On the front of a tree-climbing robot a guard band keeps falling fronds off the wheels. This strap holds the band up from a bar above and behind it. Distances are forward from the trunk's axis and up from the band's middle.

- Band: 38 mm high, 3 mm thick, back face at 502 mm. Two M5 screws, side by side, 20 mm apart at mid-height.
- Bar: level aluminium tube, 25.4 mm in diameter, axis 294 mm forward and 297 mm up. The strap is welded to it.
- Between them a tyre reaches 470 mm forward and 190 mm up.
- A carriage sweeps over the bar from 323 mm up.
- Load: 20 N of fronds on the band at each strap.
- Fronds must slide off, and hands and cables touch the edges.
- Four a year.

The way from band to bar is up and then back over the tyre, so the strap is one strip with a single bend. It lies on top of the bar and ends 12 mm behind the bar's axis, which gives the weld a side in front and one behind. Its upper face is then 313 mm up, 10 mm below the carriage.

I use 5052-H32 sheet, 3.04 mm thick and 38 mm wide: it bends well and welds to the bar. If the strap alone carries 20 N, the weld sees 20 × 206 = 4.1 N m. Over 58.5 mm³ that is 70 MPa, under the 90 MPa typical of the annealed alloy.

The bend has an inside radius of 80 mm, so fronds find no corner to hang on, and the strap stays about 30 mm in front of the tyre. It is laser-cut flat with two 5.5 mm holes, then rolled, and its edges are polished round.

The part in FreeCAD (millimetres):

```python
"""Guard strap. x runs back from the trunk's axis, so the band is at minus x; y runs up from the band's middle, z across the strap."""

import FreeCAD as App
import Part
from FreeCAD import Vector
from math import sqrt

SHEET = 3.04
PLATE = 6.35
CLEAR = {3: 3.4, 4: 4.5, 5: 5.5, 6: 6.6, 8: 9.0}
CAGE_Z1 = 810
TUBE_D = 25.4
RING_R = 340
RING_W = 25.4
BRACKET_W = 56
BRACKET_R = sqrt((RING_R - RING_W) ** 2 - (BRACKET_W / 2) ** 2)
POST_R = BRACKET_R - PLATE - TUBE_D / 2
HOOP_Z = 1132
SOCKET_BOLT = 25
BAND_H = 38
BAND_T = SHEET
BAND_FRONT = 505
BAND_Z = CAGE_Z1 + SOCKET_BOLT
STRAP_BEND = 80
STRAP_SCREW = 10
STRAP_LAP = 12
BOTH = (-1, 1)


def drilled(shape, d, depth, points, out):
    """Holes into the face that looks along out."""
    return shape.cut([Part.makeCylinder(d / 2, depth, p, -out) for p in points])


def strip(path, thickness, radius, width):
    """A strip bent along a centre line in the xy plane, which runs up y and then along x."""
    (x, low), (_, high), (end, _) = path
    t = thickness / 2
    cx, cy = x + t + radius, high - t - radius  # centre of the bend

    def at(px, py):
        return Vector(px, py, -width / 2)

    def bend(r):
        k = r / sqrt(2)
        return Part.Arc(at(cx - r, cy), at(cx - k, cy + k), at(cx, cy + r)).toShape()

    inner, outer = radius, radius + thickness
    edge = Part.Wire([
        Part.makeLine(at(x - t, low), at(x - t, cy)),
        bend(outer),
        Part.makeLine(at(cx, high + t), at(end, high + t)),
        Part.makeLine(at(end, high + t), at(end, high - t)),
        Part.makeLine(at(end, high - t), at(cx, high - t)),
        bend(inner),
        Part.makeLine(at(x + t, cy), at(x + t, low)),
        Part.makeLine(at(x + t, low), at(x - t, low)),
    ])
    return Part.Face(edge).extrude(Vector(0, 0, width))


def strap_path():
    y, z = 1.5 * BAND_T - BAND_FRONT, HOOP_Z + (TUBE_D + BAND_T) / 2 - BAND_Z
    return [(y, -BAND_H / 2), (y, z), (STRAP_LAP - POST_R, z)]


p = strip(strap_path(), BAND_T, STRAP_BEND, BAND_H)
p = drilled(p, CLEAR[5], BAND_T, [Vector(BAND_T - BAND_FRONT, 0, k * STRAP_SCREW) for k in BOTH], Vector(-1, 0, 0))

result = p
Part.show(result)
```
